Design the upper half of a two-blade lift rotor, 200 a year. It turns anticlockwise seen from above, at 1,240 rpm in hover and 1,550 rpm at most. The rotor gives 1.96 kN in hover and 3.1 kN at its peak, with 420 N m of torque. Air passes down through the disc at about 12 m/s in hover.

Datum: the middle of the hub, on the shaft. Inside sits a round metal block, 130 mm across and 36.8 mm high. Eight M8 bolts pass through on a 101.6 mm circle, under a flat clamp plate 124 mm across. The block carries the centring bore, and the lower half is bonded to this one. The next rotor's shaft is 2,815 mm away and carries an equal disc, so stay within a radius of 1,400 mm. The rotor works in rain.

The blades reach 1,375 mm, which leaves some air to the neighbouring disc. Pitch falls from 20° at 330 mm to 10° at the tip. In hover the air arrives at about 15° and 4° there, so from 330 mm outward the working angle stays between about 5° and 9°. The tips rise 66 mm.

The shell is bakelite, cured between matched moulds. It parts from the lower half along the blades' middle surface, twist included, and so leaves the mould upward. Walls are 1.5 mm from radius 215 to 1,250 mm, with a solid spar near 33% of the chord. Roots and tips are solid. The hub is 160 mm across and has eight 9 mm holes.

One weakness remains. At the root, 128 mm wide and 32 mm thick with both halves bonded, 1.55 kN × 0.87 m over about 10,000 mm³ gives 135 MPa. It is worse 215 mm out, where the blade turns hollow: 1.55 kN × 0.745 m over about 6,300 mm³ gives 183 MPa. At 1,550 rpm the blade's own pull, about 28 kN, acts on the risen blade, takes back some 140 of that and adds 25 of tension, so nearly 70 remains, and about 44 in hover. Plain bakelite breaks near 50, so a reinforced grade must be proven, at the full 183 MPa, before this rotor turns under power at all.

The part in CadQuery (millimetres):

```python
"""Right-hand rotor upper shell."""

import math
import cadquery as cq

BOND = 0.1
CREST, WEDGE, BOW = 0.33, 0.55, 2.03  # thickest point, start of the flat rear faces, curvature between them
TAPER = 2 * BOW * (WEDGE - CREST)
TAIL_HALF, TAIL_KNEE = 2, 90
NOSE_LAND, TAIL_LAND = 8, 0.3  # where the two skins are bonded: wide, and as a share of the length behind the knee


def along(rows, at):
    """The row at a place between two rows, on curves that pass through all rows and never overshoot them."""
    k = min(max(sum(r[0] <= at for r in rows) - 1, 0), len(rows) - 2)
    a, b = rows[k], rows[k + 1]
    h = b[0] - a[0]
    t = (at - a[0]) / h

    def slope(j, i):
        near = rows[max(j - 1, 0):j + 2]
        rates = [((q[i] - p[i]) / (q[0] - p[0]), q[0] - p[0]) for p, q in zip(near, near[1:])]
        (p, hp), (q, hq) = rates[0], rates[-1]
        return 3 * (hp + hq) / ((2 * hq + hp) / p + (hq + 2 * hp) / q) if p * q > 0 else 0

    return (at, *((1 + 2 * t) * (1 - t) ** 2 * a[i] + t * (1 - t) ** 2 * h * slope(k, i) + t * t * (3 - 2 * t) * b[i] + t * t * (t - 1) * h * slope(k + 1, i) for i in range(1, len(a))))


def thirds(rule, start, end):
    return [rule(start + (end - start) * k / 3) for k in range(4)]


def curved(rows, last=math.inf):
    """Runs from each row to the next: two rows where the section stays, four where it changes."""
    given = [along(rows, x) for x in sorted({min(r[0], last) for r in rows})]
    return [[a, b] if math.dist(a[1:], b[1:]) < 1e-9 else thirds(lambda at: along(rows, at), a[0], b[0]) for a, b in zip(given, given[1:])]


def through(points):
    """Control points of the cubic through four evenly spaced points."""
    weights = ((6, 0, 0, 0), (-5, 18, -9, 2), (2, -9, 18, -5), (0, 0, 0, 6))
    return [tuple(sum(w * v for w, v in zip(row, values)) / 6 for values in zip(*points)) for row in weights]


def straight(corners):
    """A polygon as a section: a ring of spans, each given by its control points."""
    return [[a, b] for a, b in zip(corners, [*corners[1:], corners[0]])]


def edge(points):
    points = [cq.Vector(*p) for p in points]
    return cq.Edge.makeBezier(points) if len(points) > 2 else cq.Edge.makeLine(*points)


def outline(section):
    return cq.Wire.assembleEdges([edge(span) for span in section])


def stations(sections, steps=16):
    """Outlines along a run whose section changes, closer together towards its ends."""
    tracks = [[through(track) for track in zip(*spans)] for spans in zip(*sections)]
    wires = []
    for k in range(steps + 1):
        t = (1 - math.cos(math.pi * k / steps)) / 2
        weights = ((1 - t) ** 3, 3 * t * (1 - t) ** 2, 3 * t * t * (1 - t), t ** 3)
        wires.append(outline([[tuple(sum(w * v for w, v in zip(weights, values)) for values in zip(*track)) for track in span] for span in tracks]))
    return wires


def lofted(runs, section):
    """One solid through the sections of all rows, with a patch for each span of each run."""
    nets = [[[[(x, row[0], z) for x, z in span] for span in section(row)] for row in run] for run in runs]
    faces = [cq.Face.makeFromWires(outline(nets[0][0])), cq.Face.makeFromWires(outline(nets[-1][-1]))]
    for run, net in zip(runs, nets):
        if len(run) == 2:
            piece = cq.Solid.extrudeLinear(outline(net[0]), [], cq.Vector(0, run[1][0] - run[0][0], 0))
        else:
            piece = cq.Solid.makeLoft(stations(net))
        faces += [face for face in piece.Faces() if face.BoundingBox().ylen > 1]
    return cq.Workplane(obj=cq.Solid.makeSolid(cq.Shell.makeShell(faces)))


def half_thickness(row, s):
    """Height of one face above the chord, at the share s of the chord."""
    shape = 0.5 * math.sqrt(max(1 - (1 - s / CREST) ** 2, 0)) if s < CREST else 0.5 - BOW * (s - CREST) ** 2 if s < WEDGE else TAPER * (1 - s)
    return row[4] * row[3] * shape + TAIL_HALF * (2 * shape if s < CREST else 1)


NOSE_ARC = math.radians(55)  # the share of the elliptic nose that a fillet draws forward


def aerofoil(row, wall=0):
    """One section, in x aft and y up: an elliptic nose, a parabolic back, and two flat faces that run to a blunt tail."""
    nose, chord = row[1], row[3]
    tip = nose + (NOSE_LAND if wall > 0 else 0)
    crest, wedge, knee, tail = nose + CREST * chord, nose + WEDGE * chord, nose + chord - min(TAIL_KNEE, 0.3 * chord), nose + chord
    full, at_wedge, at_knee = (half_thickness(row, (x - nose) / chord) - wall for x in (crest, wedge, knee))
    spans = []
    for start, end in ((0, NOSE_ARC), (NOSE_ARC, math.pi / 2)):
        handle = 4 / 3 * math.tan((end - start) / 4)
        spans.append([(crest - (crest - nose) * (math.cos(a) - h * math.sin(a)), full * (math.sin(a) + h * math.cos(a))) for a, h in ((start, 0), (start, handle), (end, -handle), (end, 0))])
    spans[0][:2] = [(tip, high) for _, high in spans[0][:2]]
    spans.append([(crest + (wedge - crest) * k / 3, full + (at_wedge - full) * drop) for k, drop in enumerate((0, 0, 1 / 3, 1))])
    land = TAIL_LAND if wall > 0 else 0
    spans += [[(wedge, at_wedge), (knee, at_knee)], [(knee, at_knee), (tail - land * (tail - knee), TAIL_HALF - wall + land * (at_knee + wall - TAIL_HALF))]]
    upper, lower = ([[(x, side * high) for x, high in span] for span in spans] for side in (1, -1))
    return [*upper, [upper[-1][-1], lower[-1][-1]], *(span[::-1] for span in lower[::-1])]


CLEAR = {3: 3.4, 4: 4.5, 5: 5.5, 6: 6.6, 8: 9, 10: 11, 12: 13.5}

BOLTS = 8
ROTOR_CIRCLE = 101.6  # 4 in propeller flange
HUB_H = 40
HUB_D = 160
HUB_BLOCK_D = 130
BLADE_SKIN = 1.5

BLADE = [(90, -62, 0, 128, 0.22, 0), (330, -74, 10, 198, 0.13, 20), (850, -62, 38, 178, 0.08, 14), (1375, -22, 66, 100, 0.05, 10)]
BLADE_ROOT, SOLID_TIP = 30, 1250
SOLID_ROOT, BLADE_SPAR = 215, (0.28, 0.38)  # roots are solid laminate out to this radius, which runs on as a spar between these shares of the chord


def blade_runs(last=math.inf):
    rows = [(BLADE_ROOT, *BLADE[0][1:]), *BLADE]
    return curved([(*row[:5], math.tan(math.radians(row[5]))) for row in rows], last)


def pitched(row, section):
    return [[(x, z + row[2] - x * row[5]) for x, z in span] for span in section]


def spar(row):
    front, rear = (row[1] + share * row[3] for share in BLADE_SPAR)
    return pitched(row, straight([(front + 1, -20), (rear - 1, -20), (rear + 1, 20), (front - 1, 20)]))


def parting(row):
    return straight([*pitched(row, [[(-250, BOND / 2), (250, BOND / 2)]])[0], (250, 400), (-250, 400)])


def make_hub(r, h):
    return (
        cq.Workplane("XZ")
        .polyline([(0, -1), (r, -1), (r - 3, h), (0, h)])
        .close()
        .revolve(360, (0, 0, 0), (0, 1, 0))
        .rotate((0, 0, 0), (0, 0, 1), 45)
    )


def opposite(blade):
    return blade.rotate((0, 0, 0), (0, 0, 1), 180)


def make_rotor_shell():
    """The upper shell of a two-blade rotor, about the middle of its hub; the blades lie along y."""
    blade = lofted(blade_runs(), lambda row: pitched(row, aerofoil(row)))
    outer = make_hub(HUB_D / 2, HUB_H / 2).union(blade).union(opposite(blade))

    root = (
        cq.Workplane("XY")
        .box(400, 300, 400)
        .translate((0, -150, 0))
        .rotate((0, 0, 0), (1, 0, 0), -5)
        .translate((0, SOLID_ROOT, 0))
    )
    rooms = (
        lofted(blade_runs(SOLID_TIP), lambda row: pitched(row, aerofoil(row, BLADE_SKIN)))
        .cut(root)
        .cut(lofted(blade_runs(), spar))
    )
    hub_room = make_hub(HUB_BLOCK_D / 2 + 3.5, HUB_H / 2 - BLADE_SKIN)

    runs = blade_runs()
    runs += [[runs[-1][-1], (runs[-1][-1][0] + 80, *runs[-1][-1][1:])]]
    runs = [[(-r[0], *r[1:5], -r[5]) for r in run[::-1]] for run in runs[:0:-1]] + [[(-runs[0][-1][0], *runs[0][-1][1:]), runs[0][-1]]] + runs[1:]

    holes = (
        cq.Workplane("XY")
        .workplane(offset=-30)
        .polarArray(ROTOR_CIRCLE / 2, 0, 360, BOLTS)
        .circle(CLEAR[8] / 2)
        .extrude(60)
    )
    return (
        outer.intersect(lofted(runs, parting))
        .cut(hub_room)
        .cut(rooms)
        .cut(opposite(rooms))
        .cut(holes)
    )


result = make_rotor_shell()
```
